This ring wipes paint off a spray gun's needle before it reaches the O-ring that seals it. It need not seal by itself.

It mounts in the nose of a stainless cartridge. From the nose face, a 5.5 mm bore runs 4 mm back; the O-ring needs the last 2 mm. The needle is 2.96 mm in diameter and slides 2.25 mm, about a million times a year.

Ahead of the nose face lies the body: an 8.5 mm bore for the first 1.0 mm, then a ledge with a 7.0 mm opening into the paint chamber. Paint enters that chamber through 2.5 mm holes centred 1.2 mm ahead of the nose face and 4 mm to each side of the axis. Do not choke them.

Solvent-borne paint, ketone thinners, 0.6 MPa. The ring must not creep out. 1,200 a year, plus spares.

PTFE stands the thinners and slides on the needle without lubrication. The piece is turned from rod, with spigot, flange and reamed bore in one chucking to keep them concentric.

The spigot is 5.56 mm across and 2 mm long, a 0.06 mm press fit that leaves the O-ring its room. Pressing closes the bore, so it is made 3.03 mm and ends close to the needle's 2.96 mm.

A flange 7.8 mm across and 0.7 mm thick sits on the cartridge's nose. It overlaps the body's ledge by 0.4 mm with a 0.3 mm gap, except where the paint holes cut through the ledge, over about 50° on each side. The ledge left above and below still stops the flange, so the ring cannot creep into the paint chamber even if its press fit relaxes.

The front millimetre tapers from 6.4 to 4.6 mm. A straight nose would cover most of the opening where the paint holes break into the chamber.

The model, in CadQuery:

```python
"""Packing."""

import cadquery as cq

GUIDE_D = 3
GLAND_D = 5.5
PAINT_GLAND_X = 2
PACKING_D, PACKING_T, PACKING_GRIP, PACKING_BORE = 7.8, 0.7, 0.06, GUIDE_D + 0.03

# The turned outline as (x, diameter) from front to rear
PACKING = [(-PACKING_T - 1, 4.6), (-PACKING_T, 6.4), (-PACKING_T, PACKING_D), (0, PACKING_D),
           (0, GLAND_D + PACKING_GRIP), (PAINT_GLAND_X, GLAND_D + PACKING_GRIP)]

outline = PACKING
bore = PACKING_BORE

sleeve = (
    cq.Workplane("XY")
    .polyline([(outline[0][0], 0), *[(x, d / 2) for x, d in outline], (outline[-1][0], 0)])
    .close()
    .revolve(360, (0, 0, 0), (1, 0, 0))
    .faces(">X").edges().chamfer(0.2)
)

bore_tool = (
    cq.Workplane("YZ", origin=(outline[0][0], 0, 0))
    .circle(bore / 2)
    .extrude(outline[-1][0] - outline[0][0])
)

result = sleeve.cut(bore_tool)
```
